Charging current enters our truck through two copper bars on an insulating plate. The plate's material creeps when it is squeezed, and a joint that loosens runs hot. Design the piece that carries clamping force and current through the plate at each bar screw.

Datum is the floor of the bar's pocket. From there the plate is 8 thick to its back, with a 10 mm hole. The bar lies on the pocket side. On the back comes a cable lug or a spring washer, drawn up by an M5 screw and nut. The piece must stay in its hole while the bar is fitted.

Up to 40 A may pass through one of them. Each truck has four, so we need 800 a year.

To keep the plate out of the clamped stack, the sleeve must be longer than the plate is thick. At 8.5 it stands 0.5 out of the back, so bar, sleeve and lug are pressed metal to metal, and creep in the plate cannot slacken the screw.

Copper matches the bar and keeps the joint cool. With 10 outside and a 5.5 hole for the M5 screw, the ring has 55 mm² of section: 40 / 55 = 0.7 A/mm².

It is turned from bar, drilled and parted off, which gives square end faces for contact. The outside is 10.06, a light press in the 10 mm hole, so it stays put during assembly. A 0.3 chamfer at one end starts it in the hole.

CAD program (CadQuery, mm):

```python
"""Contact sleeve."""

import cadquery as cq

CLEAR = {3: 3.4, 4: 4.5, 5: 5.5, 6: 6.6, 8: 9, 10: 11}  # clearance holes, ISO 273 medium
CONTACT_SLEEVE = (10, 8.5)
SLEEVE_PRESS = 0.06


def make_contact_sleeve():
    """Stands 0.5 out of the plate's back, so that bar, sleeve and lug are clamped copper to copper and no laminate is in the stack.."""
    diameter, length = CONTACT_SLEEVE
    return (
        cq.Workplane("XY")
        .circle((diameter + SLEEVE_PRESS) / 2)
        .extrude(length)
        .faces("<Z")
        .edges()
        .chamfer(0.3)
        .faces(">Z")
        .workplane(origin=(0, 0, length))
        .hole(CLEAR[5])
    )


result = make_contact_sleeve()
```
